- Low wall along each side of an engraving machine's bed. It keeps chips off the guides while people still see the work. 120 a year.
- Datum: the bed's top edge at mid length; x to the rear, y up.
- It is screwed to the bed's vertical side, which reaches from y 0 down to -30 and from x -375 to 375. There are M4 threads at y -17, x 0, ±140 and ±280.
- A bridge travels along the bed. Its uprights pass 9 mm outside the bed's side, and its beam passes 158 mm above the bed's top.
- Nothing may touch the bridge, screw heads included.
- Load: chips from an air jet and a brushing hand, about 10 N along the top edge.
- The temperature may change by 30 K.

The bridge sets the limits: 9 mm to the side and 158 mm above. A 4 mm sheet of tinted polycarbonate leaves 5 mm beside it, and 2 mm at the washers and button heads. The top edge stands 155 mm above the bed, 3 mm under the beam.

Tinted sheet shows where the wall is, yet people can look through it. The guard is 685 mm long and its front end slopes back at 52 degrees. One shape serves both sides, because the sheet has no front or back.

Five 5.5 mm holes take M4 screws with washers. The extra width is for heat: at the outer holes the sheet grows 280 x 0.000065 x 30 = 0.55 mm, and the hole gives 0.75 mm each way.

A push of 10 N spread along the top bends it outward by about 2.5 mm, half of the gap to the uprights. Outline and holes are routed in one clamping.

CAD program (FreeCAD, mm):

```python
"""Chip guard. x runs to the rear from the middle of the bed, y up from its top."""

import math
import FreeCAD as App
import Part
from FreeCAD import Vector

CLEAR = {3: 3.4, 4: 4.5, 5: 5.5, 6: 6.6}
DEPTH = 790
Y_MID = DEPTH / 2
BED_TOP = 120
GUARD_T, GUARD_FRONT, GUARD_REAR, GUARD_LOW, GUARD_TOP, GUARD_SLOPE = 4, 65, 750, 92, 275, 52
GUARD_SCREWS, Z_GUARD = (-280, -140, 0, 140, 280), 103


front, rear, top = GUARD_FRONT - Y_MID, GUARD_REAR - Y_MID, GUARD_TOP - BED_TOP
shoulder = front + top / math.tan(math.radians(GUARD_SLOPE))
points = [(front, GUARD_LOW - BED_TOP), (rear, GUARD_LOW - BED_TOP), (rear, top), (shoulder, top), (front, 0)]
outline = Part.makePolygon([Vector(x, y, 0) for x, y in points + points[:1]])
p = Part.Face(outline).extrude(Vector(0, 0, GUARD_T))
corners = [e for e in p.Edges if abs(e.Vertexes[0].Z - e.Vertexes[-1].Z) > GUARD_T / 2]
p = p.makeFillet(4, corners)
p = p.cut([Part.makeCylinder(CLEAR[5] / 2, GUARD_T, Vector(x, Z_GUARD - BED_TOP, 0)) for x in GUARD_SCREWS])      # wide, as the sheet grows with heat

result = p
Part.show(result)
```
